The modules of a cabinet switch stand side by side, 3 mm apart, with an end bracket 2 mm from the last module at each end. Two ties hold each joint at the rear, 82 mm apart; design one pattern for all of them.
- Both sides of a joint have a T-slot, open at the mounting face and 16.5 mm deep. Together the slots form an H across the joint, its middle 1.5 mm from the module that has the pocket below. At the mounting face the neck is 1.78 mm wide and the heads are 1.98 × 4.98 mm, on centres 8 mm apart. All faces close in by 0.6° toward the front.
- In line with the slot, one module's side has a pocket 0.7 mm deep and 5.6 mm wide, 25.8 to 28.5 mm from the mounting face.
- Nothing may stand out behind the mounting face.
- The handle's 9.1 Nm can bend the stack: 9.1 Nm / 82 mm = 111 N of pull on one tie.
- The joint must have no play and must not work loose over 10,000 switchings.
- Fitted by hand from the rear; 360,000 a year.

A tie without play has to wedge, and a wedge needs something to stop it backing out. This key is to do both in one moulding of PA6-GF30 V0.

Its H section has the slots' own taper of 0.6°, but is about 0.04 mm smaller. Pointed crush ribs 0.08 mm high take up the play: one 10 mm long on the outer face of each head and one 2 mm long on a flank of each. The key slides in freely and tightens only over the last 2 mm, where the ribs flatten. At 16.3 mm long it ends just short of the slot's end, which leaves it room to go home flush.

A plain H, 0.08 mm larger than the slots, would wedge too, but a hand cannot press it home. At flush its heads are squeezed by 0.08 mm in 5 mm, or 1.6%. Even if the slots give way by half of that, this puts 0.8% × 5,000 MPa = 40 MPa on four flanks of 1.9 × 16.3 mm = 31 mm², and with friction of 0.25 it takes 40 × 4 × 31 × 0.25 = 1,240 N. A firm push is about 150 N, so such a key sticks over 3 mm short: it stands out behind the mounting face, and its barb misses the pocket. The ribs, flattened by 0.04 mm, are 0.08 mm wide, and take about 24 × 0.08 mm × 150 MPa × 2 × 0.25 = 144 N to press home. That is only 6 N less than a firm push, and each 0.01 mm that a slot is tighter adds 36 N, while a slot 0.04 mm wider leaves play. Whether the mouldings keep within this is open: the ribs must be tried in the tightest and the widest slots before their height is settled.

The web averages 1.6 mm thick: 111 N / (1.6 × 16.3 mm) = 4 MPa.

A tongue 1 mm thick runs on through the gap between the modules. Its barb hooks 0.5 mm into the pocket and has a sloped nose for entry. Beside an end bracket, a tongue 1.3 mm thick and its barb are together as thick as the 2 mm gap, and the nose of the bent tongue leans a further 1.5 × 0.5 / 9.7 × 1.8 mm = 0.14 mm toward the bracket, so it has no room to pass. This tongue is 0.3 mm thinner on its back, which leaves 0.16 mm of clearance. The tongue is free for 9.7 mm, so bending it by 0.5 mm strains it by 1.5 × 1 × 0.5 / 9.7² = 0.8%, which this glass-filled polyamide stands for a single assembly.

CAD program (build123d, mm):

```python
"""Key."""

from functools import cache
from build123d import *

GAP = 3
DRAFT = 0.6
KEY_Z, KEY_L, KEY_H, KEY_WEB, KEY_HEAD, KEY_DEEP = 41, 10, 5, 1.8, 2, 16
KEY_BARB = 26
KEY_FIT = -0.06  # leaves the H 0.04 smaller than the slots
RIB_H, SLOPE = 0.08, 0.0105  # height of the crush ribs; the draft in mm per mm
TONGUE_BACK = 0.3  # room for the tongue to bend beside an end bracket
ADD = Mode.ADD


def at_y(y):
    """A sketch plane in x and z; its normal points to the rear."""
    return Plane.XZ.offset(-y)


def outline(points, mode=ADD):
    """Sketches a polygon; a third number rounds that corner."""
    face = Face(Wire.make_polygon([p[:2] for p in points]))
    for x, y, *radius in points:
        if radius:
            face = face.fillet_2d(radius[0], [face.vertices().sort_by_distance((x, y, 0))[0]])
    add(face, mode=mode)


def pull(part, depth, mode=ADD, angle=DRAFT):
    """Extrudes the last sketch, narrowing by the mould's draft."""
    plane = part.pending_face_planes[0]
    neutral = plane if depth > 0 else plane.reverse()
    for prism in extrude(amount=depth, mode=Mode.PRIVATE, clean=False).solids():
        sides = [f for f in prism.faces() if abs(f.normal_at().dot(plane.z_dir)) < 0.5]
        add(prism.draft(sides, neutral, angle), mode=mode)


@cache
def keys(y, depth, places=(KEY_Z, -KEY_Z), over=0):
    """The H section that ties two modules together, tapered as a wedge."""
    with BuildPart() as part:
        with BuildSketch(at_y(y)):
            with Locations(*[(0, z) for z in places]):
                Rectangle(KEY_L - KEY_HEAD, KEY_WEB + over)
                with GridLocations(KEY_L - KEY_HEAD, 1, 2, 1):
                    Rectangle(KEY_HEAD + over, KEY_H + over)
        pull(part, -depth)
    return part.part


def crush_ribs():
    """Pointed ribs on the heads: each is the corner of a bar sunk in the head, and follows its taper."""
    with BuildPart() as part:
        for y, length, outer in ((3, 10, True), (7, 2, False)):
            out = KEY_FIT / 2 - SLOPE * y + RIB_H - 0.5
            x, z = (KEY_L / 2 + out, 0) if outer else ((KEY_L - KEY_HEAD) / 2, KEY_H / 2 + out)
            with BuildSketch(at_y(y)):
                with Locations((x, z), (-x, z)):
                    RegularPolygon(0.5, 4)
            pull(part, -length, angle=DRAFT / 2 ** 0.5)  # a corner draws in by root 2 more than its sides
    return part.part


def barb(root, face, width):
    """A tongue in the gap between two modules; its barb drops into the side of one."""
    on, side = 1 if face > root else -1, GAP / 2
    with BuildPart() as part:
        with BuildSketch():
            outline([(TONGUE_BACK, root), (side - 0.2, root), (side - 0.2, face), (side + 0.5, face), (side + 0.5, face + on * 0.4), (side - 0.3, face + on * 2.2), (TONGUE_BACK, face + on * 2.2)])
        extrude(amount=width / 2, both=True)
    return part.part


with BuildPart() as part:
    add([keys(0, KEY_DEEP + 0.3, (0,), KEY_FIT), barb(KEY_DEEP / 2, KEY_BARB, KEY_H)])
    add(crush_ribs())

result = part.part
```
